Customers screw their fixtures to this table, which moves fore and aft on a benchtop dispensing robot. Fixtures come in all sizes, weigh up to 10 kg with the work, and are held by M4 screws from above.

Datum: the table's underside, at its centre.
- It rests on two posts of the saddle, each 10 wide and 90 long, centred 67 to the left and right.
- The posts have M4 threads 27.5 ahead and behind, and a 4 mm dowel at mid-length that stands 4 proud.
- A fixed cover passes 1.5 below, between the posts.

The table travels 150 each way from the middle of a base 464 long and must stay over it. The frame's columns stand 225 either side of the centre. Hands touch it all day, in a workshop where silicone gets wiped off. We need 300 a year.

Staying over the base leaves 464 − 300 = 164 mm fore and aft. I take 136, and 196 across.

The table spans 124 between the posts. At 10 mm thick, 100 N in the middle bends it by less than 0.01 mm (I = 136 x 10³ / 12). It is laser-cut from 6061 plate, then drilled and tapped on the mill, and anodised so that it wipes clean.

Twenty M4 threads lie on a grid of 36 x 40, so fixtures of many sizes find a place. The eight in the outer rows go right through. But the twelve in the three middle rows, at 0 and 40 to the left and right, lie over the fixed cover. In a through thread, a fixture's screw that reaches more than 11.5 below the table's top scrapes the cover there, and can jam the table. So these twelve are blind: threaded 6.5 deep from above, and drilled 8 deep. A fixture's screws may reach no more than 6.5 into them, or they bottom before they clamp. The four mounting screws sink 4.5 deep, which keeps the top flat. From below, one post's dowel enters a round hole and the other a slot that points at it. The table goes back to the same place, and small errors in spacing do not jam it.

All outer edges are broken by 0.3 for the hands.

CAD program (build123d, mm):

```python
"""Table."""

from build123d import *

UP = (0, 0, 1)
RIGHT = (1, 0, 0)
BACK = (0, 1, 0)


def pair(half, middle=0):
    return middle - half, middle + half


def row(pitch, count, middle=0):
    return [middle + pitch * (k - (count - 1) / 2) for k in range(count)]


def seats(way, xs, ys, zs):
    """Places on a face that looks toward `way`, at every combination of the coordinates."""
    xs, ys, zs = (v if isinstance(v, (list, tuple)) else [v] for v in (xs, ys, zs))
    across = BACK if way[0] else RIGHT
    return [Location(Plane((x, y, z), across, way)) for x in xs for y in ys for z in zs]


CLEARANCE = {3: 3.4, 4: 4.5, 5: 5.5, 6: 6.6, 8: 9}
EDGE_BREAK = 0.3
COUNTERBORE = {3: 6.2, 4: 8.2, 5: 9.5}
DOWEL_PROUD = {3: 3, 4: 4, 6: 5}
DOWEL_SLIP = 0.03
DOWEL_SLOT = 1.5
DOWEL_PILOT = 0.2
SADDLE_W = 144
SADDLE_POST = 10
TABLE, TABLE_CORNER = (136, 196, 10), 2
TABLE_GRID = (row(36, 4), pair(80))  # M4, right through
BLIND_GRID = (row(36, 4), row(40, 3))  # M4 over the fixed cover, which a long screw would scrape
BLIND_THREAD, BLIND_DRILL = 6.5, (3.3, 8)
TABLE_SCREWS, TABLE_DOWELS = (seats(UP, xs, pair((SADDLE_W - SADDLE_POST) / 2), 0) for xs in (pair(27.5), 0))
HANGING = (Align.CENTER, Align.CENTER, Align.MAX)


def sunk(places, depth):
    return [p * Pos(0, 0, -depth) for p in places]


def behind(places, thickness):
    """The same holes, seen from the far face."""
    return [p * Pos(0, 0, -thickness) * Rot(180, 0, 0) for p in places]


def drilled(places, d, depth):
    with Locations(*places):
        Cylinder(d / 2, depth, align=HANGING, mode=Mode.SUBTRACT)


def counterbored(places, size, depth, sink):
    drilled(places, CLEARANCE[size], depth)
    drilled(places, COUNTERBORE[size], sink)


def reamed(places, d, depth):
    """Blind; the drill goes a little deeper."""
    drilled(places, d, depth)
    drilled(places, round(d) - DOWEL_PILOT, depth + 0.6)


def slotted(plane, size, depth):
    with BuildSketch(plane) as outline:
        SlotOverall(*size)
    extrude(outline.sketch, amount=-depth, mode=Mode.SUBTRACT)


def slip_holes(places, d, wall=0):
    """For a pair of dowels, a hole and a slot that points at it: through a wall, or else blind."""
    (hole, slot), depth = places, wall or DOWEL_PROUD[d] + 0.5
    (drilled if wall else reamed)([hole], d + DOWEL_SLIP, depth)
    slotted(Plane(slot.position, hole.position - slot.position, Plane(slot).z_dir), (d + DOWEL_SLOT, d + DOWEL_SLIP), depth)


def pad(places, size, height, mode=Mode.ADD):
    """Rounded rectangles (length, width, radius) raised on their places, or sunk if height is negative."""
    with BuildSketch(*[Plane(p) for p in places]) as outline:
        RectangleRounded(*size)
    extrude(outline.sketch, amount=height, mode=mode)


ORIGIN = [Location()]

length, width, t = TABLE
with BuildPart() as table:
    pad(ORIGIN, (length, width, TABLE_CORNER), t)
    chamfer(table.edges().filter_by(Plane.XY), EDGE_BREAK)
    drilled(seats(UP, *TABLE_GRID, t), 4, t)
    drilled(seats(UP, *BLIND_GRID, t), 4, BLIND_THREAD)
    drilled(seats(UP, *BLIND_GRID, t), *BLIND_DRILL)
    counterbored(sunk(TABLE_SCREWS, -t), 4, t, 4.5)
    slip_holes(behind(TABLE_DOWELS, 0), 4)

result = table.part
```
